- Keeps dust out of a disk drive, between a thin sheet cover and the cast deck of its base.
- It is fixed to the cover before assembly. Cover and deck are 1.6 mm apart at the screws and up to 1.8 mm midway between them.
- Squeeze must stay between 10 and 30% everywhere, with little force, since the cover bends.
- From the centre line (x) and the plug end (y): screws at x ±47.6, y 9.5, 85.7 and 137.7, all outside the seal.
- The deck's land runs from x 47.5 to 50.6 along the sides. At y 85.7 the screw pads reach in to x 44.8 and the opening out to x 41.3.
- A breather pocket that reaches x 46.5 at y 118 must lie inside the loop.
- 1,000,000 a year.

The uneven gap sets the height. A bead 2.2 mm tall is squeezed 27% at the screws and 18% midway; one of 2.0 mm would fall to 10% there, right at the limit.

I press it in EPDM, soft at 35 Shore A to spare the cover. The mould parts at the glued face, which is 1.5 mm wide. From there the sides lean in by 8°, so the bead leaves the mould easily and meets the deck with a narrow, rounded crest that yields first. On the 3.1 mm side land it has room to bulge.

The loop's centre line runs at x 49 along the sides near the plug, dips inward round the two middle screws, and cuts across the far corners inside their screws.

The model, in CadQuery:

```python
"""Rim gasket."""

import cadquery as cq

BEAD = [(49, 3.6, 23.5), (49, 62, 30), (42.9, 86.5, 5), (48.4, 95, 5), (48.4, 120, 8), (34, 141.5, 8)]
BEAD_W = 1.5
BEAD_H = 2.2
BEAD_TAPER = 8


def mirrored(half):
    """A whole outline from its +x half."""
    return [*half, *[(-p[0], *p[1:]) for p in reversed(half)]]


def outline(points):
    """A polygon with round corners; the third number is that corner's own radius."""
    corners = [p[:2] for p in points]
    plan = cq.Sketch().polygon([*corners, corners[0]])
    for x, y, r in points:
        plan = plan.reset().vertices(cq.selectors.NearestToPointSelector((x, y, 0))).fillet(r)
    return plan.reset().wires().val()


line = outline(mirrored(BEAD))

outer = (
    cq.Workplane("XY")
    .add(line)
    .toPending()
    .offset2D(BEAD_W / 2)
    .extrude(BEAD_H, taper=BEAD_TAPER)
)
inner = (
    cq.Workplane("XY")
    .add(line)
    .toPending()
    .offset2D(-BEAD_W / 2)
    .extrude(BEAD_H, taper=-BEAD_TAPER)
)

result = outer.cut(inner).faces(">Z").edges().fillet(0.35)
```
